- See-through guard behind the order totes of a robot picking table.
- Datum: centre of the frame it is fixed to. Level rails have their slots at y ±545 and are 1,780 long; upright posts have theirs at x ±910. The slots take M8 nuts at any place.
- The frame is aluminium and grows 0.023 mm per metre and degree. Allow for 30 °C either way from the day of fitting.
- The arm could fling a 3 kg carton at it at about 8 m/s, roughly 100 J. The pane lies on the frame's outer face and the arm is inside, so the blow pushes it off the frame, against the screw heads.
- Nothing limits its thickness on the outer side.
- One per station, 60 a year.

A flung carton settles the material: acrylic would shatter, polycarbonate gives. I take a 6 mm sheet, saw it to 1,870 x 1,140, which is 25 mm beyond the slots all round, and drill it. Whether 6 mm holds 100 J still has to be tested.

Twenty screws hold it, seven along each rail about 283 apart and three up each post, so a blow is shared round the whole edge.

Polycarbonate grows about 0.042 mm per metre and degree more than the frame. Over the 1.01 m from the centre to the farthest screws and 30 °C, that is 1.3 mm. With 11 mm holes an M8 screw has 1.5 mm on every side, so the pane can move without loading its holes. It needs wide washers under the heads, 25 mm steel ones with a soft face. Rubber alone won't do: a button head is only 14 mm wide, and a blow from inside could pull the pane over it. The holes keep 19.5 mm of material to the edge.

CAD program (build123d, mm):

```python
"""Window."""

import math
from collections import namedtuple
from build123d import *

CELL = 40
POST_Y = (-460, 1480)
WINDOW_Z = (1230, 2360)
WINDOW_T = 6
PANE_EDGE = 25
PANE_HOLE = 11
PANE_SCREWS = (7, 3)
PITCH = {3: 0.5, 4: 0.7, 5: 0.8, 6: 1, 8: 1.25, 10: 1.5, 12: 1.75, 20: 1.5}  # M20 is the fine thread of glands
TAP_DRILL = {3: 2.5, 4: 3.3, 5: 4.2, 6: 5, 8: 6.8, 10: 8.5, 12: 10.2, 20: 18.5}
DRILL_POINT = math.tan(math.radians(20))  # of a 140 degree drill
UP = (Align.CENTER, Align.CENTER, Align.MIN)


def lift(z):
    return Pos(0, 0, z)


Holes = namedtuple("Holes", "face points d depth kind through sink", defaults=("clear", True, 0))
Bore = namedtuple("Bore", "face d depth lead through", defaults=(0.5, False))


def drilled_depth(holes):
    """How deep the drill's full diameter goes."""
    if holes.through:
        return holes.depth + 0.5
    return holes.depth + {"tap": 2 * PITCH.get(holes.d, 0), "ream": 1}.get(holes.kind, 0)


def turned(profile):
    """A solid of revolution about Z through (r, z) or (r, z, chamfer)."""
    with BuildPart() as solid:
        with BuildSketch(Plane.XZ):
            Polygon(*chamfered(profile), align=None)
        revolve(axis=Axis.Z)
    return solid.part


def chamfered(profile):
    points = []
    for k, (r, z, *size) in enumerate(profile):
        if not size:
            points.append((r, z))
            continue
        for other in (profile[k - 1], profile[(k + 1) % len(profile)]):
            share = size[0] / math.dist((r, z), other[:2])
            points.append((r + (other[0] - r) * share, z + (other[1] - z) * share))
    return points


def cutter(feature):
    """The room that one hole or bore takes."""
    r = feature.d / 2
    if isinstance(feature, Bore):
        bottom = -feature.depth - 0.5 * feature.through
        mouth = [(r, -feature.lead), (r + feature.lead, 0)] if feature.lead else [(r, 0)]
        return turned([(0, bottom), (r, bottom), *mouth, (0, 0)])
    bottom = -drilled_depth(feature)
    if feature.through or feature.kind == "spot":
        wall = [(0, bottom), (r, bottom)]
    elif feature.kind == "clear":
        wall = [(0, bottom - r * DRILL_POINT), (r, bottom)]
    else:
        pilot = TAP_DRILL[feature.d] / 2 if feature.kind == "tap" else r - 0.1
        wall = [(0, bottom - pilot * DRILL_POINT), (pilot, bottom), (pilot, -feature.depth), (r, -feature.depth)]
    mouth = [(r, r - feature.sink / 2), (feature.sink / 2 + 0.8, 0.8), (0, 0.8)] if feature.sink else [(r, 0), (0, 0)]
    return turned([*wall, *mouth])


def machine(features):
    """Cuts holes and bores from the part that is being built."""
    for feature in features:
        tool = cutter(feature)
        with Locations(*[feature.face * Pos(*point) for point in getattr(feature, "points", [(0, 0)])]):
            add(tool, mode=Mode.SUBTRACT)


Profile = namedtuple("Profile", "nx ny length holes")
WINDOW_RAIL = Profile(1, 2, POST_Y[1] - POST_Y[0] - 4 * CELL, [])
PANE_SLOTS = (POST_Y[1] - POST_Y[0] - 3 * CELL, WINDOW_Z[1] - WINDOW_Z[0] - CELL)  # between the innermost slots of the posts, and of the rails
PANE = tuple(span + 2 * PANE_EDGE for span in PANE_SLOTS)
PANE_RAIL_POINTS = [[((k / (PANE_SCREWS[0] - 1) - 0.5) * (WINDOW_RAIL.length - 2 * CELL), side * PANE_SLOTS[1] / 2) for k in range(PANE_SCREWS[0])] for side in (-1, 1)]
PANE_POST_POINTS = [(side * PANE_SLOTS[0] / 2, ((k + 1) / (PANE_SCREWS[1] + 1) - 0.5) * PANE_SLOTS[1]) for side in (-1, 1) for k in range(PANE_SCREWS[1])]
PANE_POINTS = [*PANE_RAIL_POINTS[0], *PANE_RAIL_POINTS[1], *PANE_POST_POINTS]


def pane_holes():
    return [Holes(lift(WINDOW_T), PANE_POINTS, PANE_HOLE, WINDOW_T)]


with BuildPart() as pane:
    Box(*PANE, WINDOW_T, align=UP)
    machine(pane_holes())

result = pane.part
```
